This piece roofs a steering servo's gears and mounts it in the car. Datum: centre of the servo's base, z up.

- Middle case: 40.5 x 20 mm, seam at z 11.5. Its eight-sided pilot, 38.82 x 18.32 with 5.7 mm corner cuts, rises to 14.9.
- Screws: four M2 from below at (±18, ±7.75), tips at 17.6.
- Output, x -12: bearing 10 x 3 mm from z 21.9; 5.9 mm spline through the roof. Gear 14.6 mm across to z 19.3. Above it a lug, 3 wide, 6.1 reach, to 21.5, points to -x and must stop at ±90 degrees.
- Inserts: 3.54 mm, x -1.25 and 7.75, z 21.8 to 23.8.
- Wheel: 14.5 mm, x -1.25, z 19.5 to 21.7.
- Car: 4.5 mm holes on 49 x 10, resting at z 16.6; height limit 29, length 60.

Loads: 188 N at the bearing, 1.26 N m at the stops. Dusty; 3,000 a year.

The bearing and both inserts must line up with the gears below, so I mill the case from 6061-T6 and cut every seat from below in one set-up. The bearing seat is 9.99 mm for a press fit, against a shoulder bored to 8.5 mm so that the inner ring runs free.

A 3 mm cross rib forms the stops. The top wheel's clearance and the bearing's way in cut through its middle, leaving an end on each side. Stall torque puts 1.26 / 0.00542 = 232 N on about 2 mm² of contact, or 118 MPa, which the alloy carries.

The side walls are 0.8 mm. Two pockets lighten the roof and leave 0.8 mm under the shallow flutes on top. The ears are 2.2 mm thick and span 54.4 mm; their holes open to the ends through 2.2 mm slots. M2 threads 7 mm deep give the screws 6.1 mm of grip. The ring round the spline tops out at 26.4 mm.

The part in CadQuery (millimetres):

```python
"""Upper case."""

import math
import cadquery as cq

LENGTH, WIDTH, HEIGHT = 40.5, 20, 25.4
CORNER_R = 1
EDGE = 0.2
UPPER_SEAM = 11.5
RELIEF, RELIEF_DEPTH, RELIEF_R, RELIEF_EDGE_R = 5.2, 1.6, 2.5, 0.6
SCREW_X, SCREW_Y = 18, 7.75
SCREW_D = 2
SCREW_THREAD = 7
EAR_Z, EAR_T, EAR_SPAN, EAR_EDGE, EAR_TIP_R = 16.6, 2.2, 54.4, 0.15, 0.2
EAR_PLAIN = 2  # the ears' chamfer stops where its cutter would meet the wall
EAR_HOLE, EAR_PITCH_X, EAR_PITCH_Y, EAR_SLOT = 4.5, 49, 10, 2.2  # standard-size servo bay, 41 x 20.5
OUTPUT_X = -12
RING_D, RING_H, RING_EDGE, RING_BORE = 9.6, 1, 0.4, 6.5
PAD_H, PAD_TIP_X, PAD_TIP_R = 0.5, 9, 1.4
FLUTES, FLUTE_X, FLUTE_PITCH, FLUTE_W, FLUTE_DEPTH = 7, -6, 3, 2, 0.3
FLUTE_Y, FLUTE_STEP = 6.4, 0.5
WALL = 0.8
PILOT_CUT = 5.75
PILOT_R = 4
DECK_Z = 14.9
STOP_RIB_T, STOP_RIB_R = 3, 2
HOLLOW_X, HOLLOW_Y, HOLLOW_L, HOLLOW_W, HOLLOW_R, HOLLOW_TOP = 4, 6.1, 20, 5.8, 2.2, 24.3
GEAR_ROOM, FACE_GAP, LEAD_IN = 0.22, 0.2, 0.15
# Gears: module, teeth, shift
REAR_PINION, TOP_WHEEL = (0.4, 10, 0.4), (0.4, 35, -0.4)
TOP_PINION, OUTPUT_GEAR = (0.5, 15, 0.4), (0.5, 28, -0.4)
REAR_WHEEL_T = 1
OUTPUT_GEAR_T = 3
END_PLAY = 0.05
INSERT_D = 3.5
INSERT_H = 2
THRUST_H = 0.1
STOP_W = 3
BEARING_OD = 10
UPPER_BEARING_W = 3
UPPER_BEARING_Z = 21.9
BEARING_PRESS = 0.01
SHOULDER_BORE = 8.5
RACE_RELIEF = 0.2


def pitch_r(gear):
    module, teeth, _ = gear
    return module * teeth / 2


def tip_r(gear):
    module, _, shift = gear
    return pitch_r(gear) + module * (1 + shift)


def polar(r, degrees, x=0):
    return x + r * math.cos(math.radians(degrees)), r * math.sin(math.radians(degrees))


MIDDLE_X = OUTPUT_X + pitch_r(OUTPUT_GEAR) + pitch_r(TOP_PINION)
REAR_X = MIDDLE_X + pitch_r(TOP_WHEEL) + pitch_r(REAR_PINION)
STOP_X = OUTPUT_X + STOP_W / 2
RING_TOP = HEIGHT + RING_H
REAR_WHEEL_Z = DECK_Z + FACE_GAP
OUTPUT_GEAR_Z = REAR_WHEEL_Z + REAR_WHEEL_T + FACE_GAP
OUTPUT_GEAR_TOP = OUTPUT_GEAR_Z + OUTPUT_GEAR_T
TOP_WHEEL_Z = OUTPUT_GEAR_TOP + FACE_GAP
ROOF_Z, CEILING_Z = TOP_WHEEL_Z, UPPER_BEARING_Z
INSERT_Z = CEILING_Z - THRUST_H
INSERT_TOP = INSERT_Z + INSERT_H
SEAT_D = BEARING_OD - BEARING_PRESS
CASE_SCREWS = [(x * SCREW_X, y * SCREW_Y) for x, y in ((-1, -1), (1, -1), (1, 1), (-1, 1))]
EAR_HOLES = [(x * EAR_PITCH_X / 2, y * EAR_PITCH_Y / 2) for x, y in ((-1, -1), (-1, 1), (1, 1), (1, -1))]
PIN_SEATS = [(MIDDLE_X, 0), (REAR_X, 0)]
FLUTE_ENDS = [(FLUTE_X + k * FLUTE_PITCH, FLUTE_Y - k * FLUTE_STEP) for k in range(FLUTES)]


def level(z):
    return cq.Workplane("XY", origin=(0, 0, z))


def relieved_top():
    """The top face: the body less its four corners."""
    z = HEIGHT - RELIEF_DEPTH
    corners = (
        level(z)
        .rarray(LENGTH, WIDTH, 2, 2)
        .rect(2 * RELIEF, 2 * RELIEF)
        .extrude(RELIEF_DEPTH)
        .edges("|Z")
        .fillet(RELIEF_R)
    )
    return (
        level(z)
        .rect(LENGTH, WIDTH)
        .extrude(RELIEF_DEPTH)
        .cut(corners)
        .edges("|Z and (>X or <X or >Y or <Y)")
        .fillet(RELIEF_EDGE_R)
        .faces(">Z")
        .edges()
        .chamfer(EDGE)
    )


def pilot_outline():
    """The eight-sided pilot at the seam, which passes inside the case screws."""
    return (
        cq.Sketch()
        .rect(LENGTH - 2 * WALL, WIDTH - 2 * WALL)
        .vertices()
        .chamfer(PILOT_CUT)
        .reset()
        .vertices()
        .fillet(PILOT_R)
        .reset()
    )


def slotted_ears():
    """The mounting holes open to the ends, by slots with rounded mouths."""
    return (
        level(EAR_Z)
        .rect(EAR_SPAN, WIDTH)
        .extrude(EAR_T)
        .edges("|Z")
        .fillet(CORNER_R)
        .cut(level(EAR_Z).pushPoints(EAR_HOLES).circle(EAR_HOLE / 2).extrude(EAR_T))
        .cut(level(EAR_Z).rarray(EAR_SPAN, EAR_PITCH_Y, 2, 2).rect(EAR_HOLE, EAR_SLOT).extrude(EAR_T))
        .edges("|Z and (>X or <X)")
        .filter(lambda e: abs(e.Center().y) < (EAR_PITCH_Y + EAR_HOLE) / 2)
        .fillet(EAR_TIP_R)
        .faces(">Z")
        .edges()
        .chamfer(EAR_EDGE)
    )


def pad():
    lean = math.degrees(math.acos((RING_D / 2 - PAD_TIP_R) / (PAD_TIP_X - OUTPUT_X)))
    root, tip = [[polar(r, side * lean, x) for side in (1, -1)] for r, x in ((RING_D / 2, OUTPUT_X), (PAD_TIP_R, PAD_TIP_X))]
    return (
        level(HEIGHT)
        .moveTo(*root[0])
        .threePointArc((OUTPUT_X - RING_D / 2, 0), root[1])
        .lineTo(*tip[1])
        .threePointArc((PAD_TIP_X + PAD_TIP_R, 0), tip[0])
        .close()
        .extrude(PAD_H)
    )


def ceiling_room():
    """The gear room on both sides of the cross rib, whose ends are the hard stops."""
    height = CEILING_Z - ROOF_Z
    return (
        level(ROOF_Z)
        .center(STOP_X + STOP_RIB_T / 2, 0)
        .rarray(LENGTH + STOP_RIB_T, 1, 2, 1)
        .rect(LENGTH, WIDTH - 2 * WALL)
        .extrude(height)
        .edges("|Z")
        .fillet(STOP_RIB_R)
        .intersect(level(ROOF_Z).placeSketch(pilot_outline()).extrude(height))
    )


def hollows():
    """Two pockets that lighten the upper case's roof, on both sides of the pin seats."""
    return (
        level(CEILING_Z)
        .pushPoints([(HOLLOW_X, -HOLLOW_Y), (HOLLOW_X, HOLLOW_Y)])
        .rect(HOLLOW_L, HOLLOW_W)
        .extrude(HOLLOW_TOP - CEILING_Z)
        .edges("|Z")
        .fillet(HOLLOW_R)
    )


# Mounting ears
case = slotted_ears().union(level(EAR_Z).rect(LENGTH + 2 * EAR_PLAIN, WIDTH).extrude(EAR_T))

# Body, relieved at its corners
body = (
    level(UPPER_SEAM)
    .rect(LENGTH, WIDTH)
    .extrude(HEIGHT - RELIEF_DEPTH - UPPER_SEAM)
    .edges("|Z")
    .fillet(CORNER_R)
)
case = case.union(body).union(relieved_top())

# Tapering pad, ring and flutes
ring = (
    level(HEIGHT + PAD_H)
    .center(OUTPUT_X, 0)
    .circle(RING_D / 2)
    .extrude(RING_H - PAD_H)
    .faces(">Z")
    .edges()
    .chamfer(RING_EDGE)
)
case = case.union(pad()).union(ring)
for x, y in FLUTE_ENDS:
    case = case.cut(
        level(HEIGHT)
        .pushPoints([(x, WIDTH / 2), (x, -WIDTH / 2)])
        .slot2D(WIDTH - 2 * y + FLUTE_W, FLUTE_W, 90)
        .extrude(-FLUTE_DEPTH)
    )

# Gear room
case = case.cut(level(UPPER_SEAM).placeSketch(pilot_outline()).extrude(ROOF_Z - UPPER_SEAM))
case = case.newObject(case.faces("<Z").val().innerWires()[0].Edges()).chamfer(LEAD_IN)

# The top wheel and the bearing's way in part the cross rib into the two stops
case = (
    case.cut(ceiling_room())
    .cut(level(ROOF_Z).center(MIDDLE_X, 0).circle(tip_r(TOP_WHEEL) + GEAR_ROOM).extrude(CEILING_Z - ROOF_Z))
    .cut(level(ROOF_Z).center(OUTPUT_X, 0).circle(BEARING_OD / 2 + LEAD_IN).extrude(CEILING_Z - ROOF_Z))
    .cut(hollows())
)

# Seat of the MR106 bearing, relieved over its inner ring, and seats of the pin inserts
for d, depth in (
    (SEAT_D, UPPER_BEARING_W),
    (SHOULDER_BORE, UPPER_BEARING_W + RACE_RELIEF),
    (RING_BORE, RING_TOP - CEILING_Z),
):
    case = case.cut(level(CEILING_Z).center(OUTPUT_X, 0).circle(d / 2).extrude(depth))
case = (
    case.cut(level(CEILING_Z).pushPoints(PIN_SEATS).circle(INSERT_D / 2).extrude(INSERT_TOP - CEILING_Z))
    .edges("%CIRCLE")
    .filter(
        lambda e: abs(e.Center().z - CEILING_Z) < 1e-4
        and min(abs(e.radius() - d / 2) for d in (INSERT_D, SEAT_D)) < 1e-4
    )
    .chamfer(LEAD_IN - END_PLAY)
)

# M2 threads for the case screws
case = case.cut(level(UPPER_SEAM).pushPoints(CASE_SCREWS).circle(SCREW_D / 2).extrude(SCREW_THREAD))

result = case
```
